Rain and fingers of 12 mm must be kept off the outdoor half of a door-mounted air conditioner, which draws in about 380 m³/h low down and blows it out through a condenser. From the cut-out's centre and the hood's seat, x to the right seen from the cabinet, the case measures 446 x 746 mm and reaches 128.7 mm deep; the condenser, 340 x 294, is centred at (17, 184), its back 123.5 deep, where 10 mm foam round an opening of 340 x 274 seals it to the hood, the intake lies between z -373 and -131, drains drip at x -46 and -52, 57 and 81 deep, and rain leaves the case at x -190, 30 and 190, 66 deep. M5 screws arrive at x ±235, z 0 and ±317.5, between door bolts with 11 mm washers at z ±107.5 and ±222.5; separate angles serve the top and bottom edges, 160 mm of depth is allowed, and 2,000 are built a year.

A housing this large would need a costly mould, so I fold it from 1 mm galvanised steel DX51D and powder coat it. It is a pan of 487 x 786 x 130.5 mm and weighs about (0.74 - 0.06) m² x 7.85 = 5.3 kg.

Turret tools make both air ways. Low down are 75 louvres with 5.5 mm mouths that face downward, against rain. They open about 75 x 69 x 5.5 mm = 0.028 m², so air enters at 380 / 3,600 / 0.028 = 3.8 m/s. Over the condenser are 644 square holes of 9.5 mm. Some rain still gets in: fine drops ride in with the intake air, and driven rain passes the square holes. So rain isn't wholly kept off. The parts behind bear that much, as the fan's bearings, its plug and the compressor's terminals are sealed, and the water leaves by the holes in case and hood. The louvres stand 6.5 mm proud, which makes 137 mm of the 160 allowed.

The side walls turn inward in 17 mm lips with six clinch-nut holes. Notches 15 mm wide let the door bolts' washers pass. Top and bottom have no lip, because our brake can't fold all four on one pan.

Drips leave by two 20 mm holes, behind which a finger meets the closed case, and three 6 mm holes empty the floor.

The model, in build123d:

```python
"""Hood, lying on its outer face.

The origin is the middle of that face: x to the right seen from the cabinet, y up, z toward the cabinet. The seat is at z = 130.5.
The constants count heights from the hood's underside, but those of screws and flange slots from its middle, and depths from a face 39 on the cabinet's side of the seat.
"""

import math
from build123d import *

T = 1  # panels; every inside bend radius is one thickness
T_HEAVY = 1.5  # the case's mounting flange
SEAM = 0.5  # between neighbouring edges
CORNER_GAP = 0.3
CLINCH_M5 = 6.4
CASE_W, CASE_H = 446, 746
FLANGE = 20  # both legs of the mounting angles
SIDE = CASE_W / 2
BOTTOM = FLANGE
TOP = BOTTOM + CASE_H
MID = (BOTTOM + TOP) / 2
BACK = 164.5
CONDENSER_BACK = BACK - 2
WEEP_D = 6
WEEP_HOLES = [(-190, 105), (30, 105), (190, 105)]  # rain leaves through base and hood
DOOR = 1.5  # its sheet, 1 to 3, goes between gasket and hood; as delivered, and as drawn, the hood stands that much further forward
FLANGE_Y = 37  # the face that seats on the door
FLANGE_HOLE = 12  # from the case
FRAME_W, FRAME_H = CASE_W + 2 * FLANGE, CASE_H + 2 * FLANGE
FLANGE_SLOTS_Z = (-222.5, -107.5, 107.5, 222.5)
FOAM_FITTED = 2
HOOD_W, HOOD_H = FRAME_W + T, FRAME_H
HOOD_FRONT = FLANGE_Y + FOAM_FITTED
EXHAUST_FITTED = 7.5
HOOD_BACK = CONDENSER_BACK + EXHAUST_FITTED - DOOR + T
HOOD_LIP = 17
BOLT_HEAD_NOTCH = 15  # the hood's lip keeps 7 from each of the door's bolts: room for a washer of 11 that lies 1.4 off
HOOD_SCREWS_Z = (-317.5, 0, 317.5)
HOOD_SCREWS_X = (-189, 189)
LOUVRE_L, LOUVRE_W, LOUVRE_H = 76, 10, 6.5
LOUVRE_GRID = (82, 14, 5, 15)  # pitches and counts
LOUVRE_Z = 159
MESH, MESH_PITCH = 9.5, 12  # square holes of the grille
TUBE_PITCH = 21
COIL_X, COIL_L = -153, 340
COIL_MID = COIL_X + COIL_L / 2
CONDENSER_Z = 430
CONDENSER_TUBES = 14
CONDENSER_H = CONDENSER_TUBES * TUBE_PITCH
EXHAUST_COUNT = (28, 23)
DRAIN_OUTLET_AT, OVERFLOW_OUTLET_AT = (-46, 96), (-52, 120)  # in the base
HOOD_DRAIN_D = 20
RIGHT = (1, 0, 0)
FORE = (0, -1, 0)
AFT = (0, 1, 0)
DOWN = (0, 0, -1)
UP = (0, 0, 1)


def at(x, y, z, way=UP):
    """A place whose own z points that way."""
    return Location(Plane((x, y, z), x_dir=AFT if way[0] else RIGHT, z_dir=way))


def raised(places, by):
    return [place * Pos(0, 0, by) for place in places]


def behind(places, stack):
    """The far side of a stack of sheets, facing away."""
    return [place * Pos(0, 0, -stack) * Rot(180, 0, 0) for place in places]


def corners(centre, wide, high):
    return [(centre[0] + i * wide / 2, centre[1] + k * high / 2) for i in (-1, 1) for k in (-1, 1)]


OUTLETS = [at(*point, BOTTOM, DOWN) for point in (DRAIN_OUTLET_AT, OVERFLOW_OUTLET_AT)]


def on_flange(xs, zs):
    """Places all round the front of the mounting flange."""
    points = [(x, s * (CASE_H / 2 + FLANGE_HOLE)) for s in (-1, 1) for x in xs] + [(s * (SIDE + FLANGE_HOLE), z) for s in (-1, 1) for z in zs]
    return [at(x, FLANGE_Y - T_HEAVY, MID + z, FORE) for x, z in points]


HOOD_FIXINGS = on_flange(HOOD_SCREWS_X, HOOD_SCREWS_Z)
HOOD_NUTS = behind(HOOD_FIXINGS, T_HEAVY + FOAM_FITTED + T)


def fold(plane, points, length, t=T):
    """A strip folded along these corners of one of its faces, with the metal on the left, length wide about the plane."""
    path = [Vector(*p) for p in points]
    ways = [(b - a).normalized() for a, b in zip(path, path[1:])]
    lefts = [Vector(-way.Y, way.X) for way in ways]
    other = [p + (a + b) * (t / (1 + a.dot(b))) for p, a, b in zip(path, lefts[:1] + lefts, lefts + lefts[-1:])]
    with BuildSketch(plane, mode=Mode.PRIVATE) as section:
        Polygon(*path, *other[::-1], align=None)
        for k in range(1, len(path) - 1):
            inside, outside = (other[k], path[k]) if ways[k - 1].cross(ways[k]).Z > 0 else (path[k], other[k])
            fillet(section.vertices().sort_by_distance(inside)[0], t)
            fillet(section.vertices().sort_by_distance(outside)[0], 2 * t)
    extrude(section.sketch, amount=length / 2, both=True)


def block(xs, ys, zs, mode=Mode.ADD):
    """A box between these limits."""
    with Locations((min(xs), min(ys), min(zs))):
        Box(*[abs(b - a) for a, b in (xs, ys, zs)], align=Align.MIN, mode=mode)


def pierce(places, d, reach=5):
    with Locations(*places):
        Cylinder(d / 2, 2 * reach, mode=Mode.SUBTRACT)


def pan(wide, high, deep, lip=0):
    """A folded pan with closed corners, its underside on z = 0; lip turns the rim of its left and right wall inward."""
    for plane, span, length, inward in ((Plane.XZ, wide, high, lip), (Plane.YZ, high, wide, 0)):
        half = span / 2
        walls = [(-half, deep), (-half, 0), (half, 0), (half, deep)]
        fold(plane, [(inward - half, deep), *walls, (half - inward, deep)] if inward else walls, length - 4 * T - 2 * SEAM)
    bend = 2 * T + SEAM
    for x, y in corners((0, 0), wide, high):
        i, k = math.copysign(1, x), math.copysign(1, y)
        block((x, x - i * T), (0, y - k * (T + CORNER_GAP)), (bend, deep - bend if lip else deep))
        block((0, x), (y, y - k * T), (bend, deep))


def local(home, places):
    """Places of the machine, as a piece that lies at home sees them."""
    return [home.inverse() * place for place in places]


HOOD = at(0, HOOD_BACK, MID, FORE)


def mesh_cells(centre, rows):
    """The middles of a grille's holes, from the number of holes in each row."""
    return [(centre[0] + (i - (count - 1) / 2) * MESH_PITCH, centre[1] + (k - (len(rows) - 1) / 2) * MESH_PITCH) for k, count in enumerate(rows) for i in range(count)]


EXHAUST_CELLS = mesh_cells((COIL_MID, CONDENSER_Z + CONDENSER_H / 2 - MID), [EXHAUST_COUNT[0]] * EXHAUST_COUNT[1])


def perforate(cells):
    punch = Box(MESH, MESH, 4 * T, mode=Mode.PRIVATE)
    with Locations(*cells):
        add(punch, mode=Mode.SUBTRACT, clean=False)


def louvre():
    """The room that the louvre tool sweeps, below z = 0, open toward -y."""
    with BuildPart() as wedge:
        with BuildSketch(Plane.XZ):
            Trapezoid(LOUVRE_L, LOUVRE_H, 45, rotation=180, align=(Align.CENTER, Align.MIN))
        extrude(amount=LOUVRE_W / 2, both=True)
        split(bisect_by=Plane((0, LOUVRE_W / 2, 0), z_dir=(0, -LOUVRE_H, LOUVRE_W)))
    return wedge.part


def hood_pan():
    with BuildPart() as plain:
        pan(HOOD_W, HOOD_H, HOOD_BACK - HOOD_FRONT, HOOD_LIP)
        pierce(local(HOOD, HOOD_NUTS), CLINCH_M5)
        pierce(local(HOOD, [at(x, y, 0) for x, y in WEEP_HOLES]), WEEP_D)
        pierce(local(HOOD, raised(OUTLETS, BOTTOM)), HOOD_DRAIN_D)
    return plain.part


plain, wedge = hood_pan(), louvre()
with BuildPart() as hood:
    add(plain)
    with BuildSketch(*[Plane.XZ.offset(z) for z in FLANGE_SLOTS_Z]), Locations((0, HOOD_BACK - HOOD_FRONT)):  # notches in both lips, up to the bend line
        Trapezoid(HOOD_W, 2 * T, 45, rotation=180, align=(Align.CENTER, Align.MIN))
    extrude(amount=BOLT_HEAD_NOTCH / 2, both=True, mode=Mode.SUBTRACT)
    for lift, mode in ((0, Mode.ADD), (T, Mode.SUBTRACT)):
        with Locations((0, LOUVRE_Z - MID, lift)), GridLocations(*LOUVRE_GRID):
            add(wedge, mode=mode)
    perforate(EXHAUST_CELLS)

result = hood.part
```
